Needed: the piece that keeps a drone's folding arm in its hinge and holds it at either end of its swing. The arm's 8 mm journal stands 0.08 mm above the frame's collar, whose bore is 8.2 mm; from the hinge axis, with x toward the motor, the journal's top has holes for 1.4 mm screws at y = 2.55 and -2.55 mm and a slot from x = -1.4 to 2.8 mm, out of which come three 0.7 mm leads already joined to the motor. On the side away from the motor the collar has two radial grooves centred 6.2 mm from the axis, 0.6 mm deep with 35 degree flanks, each 6 degrees beyond a stop of the arm. Rotor thrust of 0.65 N acts 76.5 mm out, a hand must be able to fold the arm, and the yearly need is 800,000.

Retaining and latching can be one flat moulding if part of it is a spring. The disc is 9.8 mm across and 0.9 mm thick, so its rim laps the 8.2 mm bore by 0.8 mm.

On the side away from the motor the disc is cut straight, 1.6 mm from the axis, and a finger runs out from there. It tapers from 6 to 2.4 mm in width, which spreads the bending. The ridge under it has the grooves' 35 degree flanks. Because the grooves lie beyond the stops, the ridge never quite seats; the finger stays bent and presses the arm onto its stop. It holds the arm level up to 40 N mm of lift; full thrust gives 0.65 x 76.5 = 50 N mm, so the arm then tips up slightly within the hinge's play, and the disc's rim still keeps the journal in.

To click out it lifts 0.6 mm on a free length of 4.6 mm, a strain of about 0.9 x 0.6 / 4.6² = 2.6%, or up to half as much again at the root. Acetal takes that repeatedly, which ABS would not, but not at a sharp notch: with sharp corners where it leaves the straight cut, the finger may crack there. Both corners therefore have a radius of 0.5 mm, just over half the thickness. The 1.7 mm wire slot is open at the rim, so the disc slips over the leads from the side.

CAD program (CadQuery, mm):

```python
"""Hinge disc. Holds the journal in its socket.
At either end of the swing the finger is drawn 0.45 mm into its groove's flank, and stays bent 0.25 to 0.3 mm once the hinge's play is taken up.
Its 3.5 to 4.5 N keep the arm on its stop with 0.03 N m, and draw the arm's thrust face, round the foot of the journal, up against the frame, where it stays up to 0.04 N m of lift. It clicks out with 0.07 N m, bent 0.6 mm."""

import math
import cadquery as cq

CLEAR = {1.4: 1.6, 1.6: 1.8, 1.7: 1.9, 2.2: 2.5}
END_FLOAT = 0.08
DISC_D, DISC_T, DISC_SCREW = 9.8, 0.9, 2.55  # retaining disc
DETENT_R = 6.2
DETENT_DEPTH = 0.6
DETENT_FLANK = 35
WIRE_SLOT = 2.0


def detent_ridge(reach):
    """The ridge under the finger; it runs along x, for reach either side of -DETENT_R."""
    low, tip = -END_FLOAT - DETENT_DEPTH, 0.15
    root = tip - low / math.tan(math.radians(DETENT_FLANK))
    return (
        cq.Workplane("YZ", origin=(-DETENT_R - reach, 0, 0))
        .polyline([(-tip, low), (tip, low), (root, 0), (-root, 0)])
        .close()
        .extrude(2 * reach)
    )


def round_corners(outline, y, r):
    """Round the outline's corners at y and -y."""
    return outline.fillet2D(r, [v for v in outline.Vertices() if abs(abs(v.Y) - y) < 1e-6])


root, tip = -1.6, -DETENT_R - 0.75
radius = DISC_D / 2
edge = math.sqrt(radius**2 - root**2)  # where the straight cut meets the rim
arc_x, arc_y = radius * math.cos(math.radians(55)), radius * math.sin(math.radians(55))

outline = (
    cq.Workplane("XY")
    .moveTo(root, edge)
    .lineTo(root, 3)
    .lineTo(tip, 1.2)
    .lineTo(tip, -1.2)
    .lineTo(root, -3)
    .lineTo(root, -edge)
    .threePointArc((arc_x, -arc_y), (radius, 0))
    .threePointArc((arc_x, arc_y), (root, edge))
    .close()
    .val()
)
# the finger, rounded into the straight cut, where it bends most
outline = round_corners(outline, 3, 0.5)
outline = round_corners(outline, 1.2, 0.2)

# the sides draw in by 1 degree
top = outline.offset2D(-DISC_T * math.tan(math.radians(1)), "intersection")[0]
blank = cq.Solid.makeLoft([outline, top.translate(cq.Vector(0, 0, DISC_T))], True)

slot = (
    cq.Workplane("XY")
    .center(3.1, 0)
    .slot2D(7.6, WIRE_SLOT - 0.3)
    .extrude(DISC_T, taper=-1)
)
screws = (
    cq.Workplane("XY")
    .pushPoints([(0, DISC_SCREW), (0, -DISC_SCREW)])
    .circle(CLEAR[1.4] / 2)
    .extrude(DISC_T, taper=-1)
)

result = cq.Workplane(obj=blank).cut(slot).cut(screws).union(detent_ridge(0.6))
```
